Three live contact blades ride on a relay's iron armature, and this piece insulates them from it and from each other at 220 V. The datum lies on the armature's front face, level with the hinge line on its back face, y upward, z forward. The armature is 1.5 mm thick, and 24 mm wide from y = -1.6 down to its end at y = -18.7; above that, at the hinge, it and the yoke are at most 19 mm wide. Blades 0.3 mm thick and 4.6 mm wide, widening to 5.2 mm at the eye, lie at x = -8, 0 and 8, backs at z = 3.2. A bar clamps them from y = -11.2 to -2.8, and they must flex freely below. Two rivets at (±4, -7) pass through in insulating sleeves of 4 mm, round which the blades' edges are notched. A lead of 2.3 mm diameter leaves each blade's eye, 1.2 mm left of its centre at y = 0.1, backward and upward at 45°, turned sideways by 10° left, 42° left and 25° right in turn; it must be held there, since it moves at every operation. 300,000 a year are needed.

Insulation, ribs and slanted grooves in one piece call for injection moulding. Glass-filled PBT V-0 stays stiff when the leads are soldered beside it.

A back plate 1.3 mm thick lies in front of the armature and extends to y = -20.4. Round its lower edge the surface path to the iron is 1.7 + 1.3 = 3 mm. From y = -11.2 up, the body thickens to 3.2 mm and seats the blades. Below that it drops away by 1.9 mm, so they can flex.

Ribs 1 mm wide stand 1.5 mm above the seat, between and beside the blades, and add 3 mm to the path that crosses them from pole to pole. The shortest path avoids them: it runs round a rivet's sleeve from one blade's notch to the next and is about 4 mm, still more than the 3 mm to the iron. In the clamped zone they widen to leave grooves of 4.7 mm, which keep the blades straight.

Three slanted slots, open at the top, are 2.1 mm wide and pinch the 2.3 mm insulation, which takes the movement off the solder joints. Holes of 4.15 mm admit the sleeves. Two small cheeks stand beside the hinge.

The model, in FreeCAD:

```python
"""Carrier."""

import math

import FreeCAD as App
import Part
from FreeCAD import Vector

DRAFT = 0.6
SLIDE_PLAY = 0.15
SNUG = 0.1
WALL = 1.3
RIB = 1
POLE_PITCH = 8
POLE_X = (-POLE_PITCH, 0, POLE_PITCH)
BETWEEN_X = (-POLE_PITCH / 2, POLE_PITCH / 2)
IRON = 1.5
CARRIER_HALF = 11.9
CARRIER_DROP = 20.4
CARRIER_RISE = 2.8
CARRIER_T = 3.2
RIB_H = 1.5
BAR_H = 8.4
RIVET_Y = -7
SLEEVE_D = 4
BLADE_W = 4.6
EYE_X, EYE_RISE = -1.2, 0.1  # where a lead is hooked through its blade and soldered
LEAD_D = 2.3
LEAD_SLOT = 2.1
LEAD_SLOPE = 45
LEAD_YAWS = (10, 42, -25)
RIVETS = [(x, RIVET_Y) for x in BETWEEN_X]
BLADE_ROOT = RIVET_Y - BAR_H / 2
LEADS = [
    App.Placement(
        Vector(x + EYE_X, EYE_RISE, CARRIER_T),
        App.Rotation(Vector(0, 1, 0), yaw) * App.Rotation(Vector(1, 0, 0), LEAD_SLOPE),
    )
    for x, yaw in zip(POLE_X, LEAD_YAWS)
]


def about(half, middle=0):
    return middle - half, middle + half


def block(xs, ys, zs, taper=DRAFT):
    """A block that narrows from the first z to the second by the mould's draft."""
    (x0, x1), (y0, y1), (z0, z1) = xs, ys, zs
    inset = (z1 - z0) * math.tan(math.radians(taper))
    # a wedge narrows along its y, so it is stood up afterwards
    wedge = Part.makeWedge(x0, z0, -y1, -y1 + inset, x0 + inset, x1, z1, -y0, -y0 - inset, x1 - inset)
    wedge.rotate(Vector(0, 0, 0), Vector(1, 0, 0), 90)
    return wedge


def rounds(places, d, zs, taper=DRAFT):
    z0, z1 = zs
    inset = (z1 - z0) * math.tan(math.radians(taper))
    return [Part.makeCone(d / 2, d / 2 - inset, z1 - z0, Vector(x, y, z0)) for x, y in places]


def lead_slots():
    """Slanted slots that open the blades' eyes from behind and pinch the leads' insulation."""
    r = LEAD_SLOT / 2
    low, high = -LEAD_D / 2, 8 - LEAD_D / 2
    left, right = Vector(-r, low + r, -8), Vector(r, low + r, -8)
    arc = Part.Arc(left, Vector(0, low, -8), right).toShape()
    sides = Part.makePolygon([right, Vector(r, high, -8), Vector(-r, high, -8), left])
    slot = Part.Face(Part.Wire([arc] + sides.Edges)).extrude(Vector(0, 0, 16))
    room = block(about(CARRIER_HALF), (RIVET_Y, CARRIER_RISE), (0, CARRIER_T), 0)
    return [slot.transformed(lead.toMatrix()).common(room) for lead in LEADS]


tall = (-CARRIER_DROP, CARRIER_RISE)
bar = about(BAR_H / 2, RIVET_Y)
blade_half = (BLADE_W + SNUG) / 2

# between and beside the poles; under the bar they widen and locate the blades
ribs = [(about(RIB / 2, x), tall) for x in (*BETWEEN_X, RIB / 2 - CARRIER_HALF, CARRIER_HALF - RIB / 2)]
ribs += [(about(POLE_PITCH / 2 - blade_half, x), bar) for x in BETWEEN_X]
ribs += [
    ((-CARRIER_HALF, -POLE_PITCH - blade_half), bar),
    ((POLE_PITCH + blade_half, CARRIER_HALF), bar),
]

carrier = block(about(CARRIER_HALF), tall, (0, WALL), taper=0)
parts = [block(about(CARRIER_HALF), (BLADE_ROOT, CARRIER_RISE), (WALL, CARRIER_T), taper=0)]  # seat of the blades
parts += [block(xs, ys, (WALL, CARRIER_T), taper=0) for xs, ys in ribs]
parts += [block(xs, ys, (CARRIER_T, CARRIER_T + RIB_H)) for xs, ys in ribs]
for x in (-CARRIER_HALF, CARRIER_HALF - RIB):  # cheeks beside the hinge
    parts.append(block((x, x + RIB), (-IRON, CARRIER_RISE), (-IRON, 0), taper=0))
carrier = carrier.multiFuse(parts).removeSplitter()

for slot in lead_slots():
    carrier = carrier.cut(slot)
for hole in rounds(RIVETS, SLEEVE_D + SLIDE_PLAY, (0, CARRIER_T + RIB_H), -DRAFT):
    carrier = carrier.cut(hole)

result = carrier.removeSplitter()
Part.show(result)
```
